At each end of a small bus a cross member ties the feet of the hoop round the windscreen to the chassis. Widths are from the centreline, heights from the road. Two 50 mm wide rails meet it from behind at 510 either side and carry it. The hoop's feet stand against its front face, centred 1,005 out; each brings 50 kg of glass and bodywork, tripled by potholes to 1.5 kN. An equipment shelf lies on top at 1,000 high. Wheel-house walls and lamp brackets are welded to its underside at 950. The skin's inside is 1,037 out. The frame around it is welded steel, damp at times. We build 80 a year.

The shelf above and the walls below leave exactly 50 mm of height, so I take 50 × 50 × 3 mm square tube in S355, sawn square at both ends. It has no holes, because every neighbour is welded or glued on.

The worst place is beside a rail, where the hoop's foot hangs 1,005 - 535 = 470 mm further out. There 1.5 kN makes 705 N m. The tube's section modulus is 8,040 mm³, so the stress is 88 MPa, a quarter of the yield strength. That leaves room for weld heat and fatigue, and 3 mm is an easy wall to weld.

At 2,056 mm long, the beam backs the full width of both hoop feet and still ends 9 mm short of the skin. An open channel of the same height would weigh less, but it would twist under the feet, which pull on its front face only.

The part in FreeCAD (millimetres):

```python
"""Screen beam. x runs across the bus from its centreline; z = 0 is the tube's middle, 975 above the road."""

import FreeCAD as App
import Part
from FreeCAD import Vector


def rounded_bar(w, h, length, radius):
    """A bar along x about its middle, with its long edges rounded."""
    bar = Part.makeBox(length, w, h, Vector(-length / 2, -w / 2, -h / 2))
    long_edges = [e for e in bar.Edges if abs(e.tangentAt(e.FirstParameter).x) > 0.9]
    return bar.makeFillet(radius, long_edges)


def tube(size, length):
    """Box tube (w, h, wall) along x about its middle."""
    w, h, wall = size
    outside = rounded_bar(w, h, length, wall + 1)
    inside = rounded_bar(w - 2 * wall, h - 2 * wall, length, 1)
    return outside.cut(inside)


SQUARE = (50, 50, 3)


def make_screen_beam():
    return tube(SQUARE, 2 * 1028)


result = make_screen_beam()
Part.show(result)
```
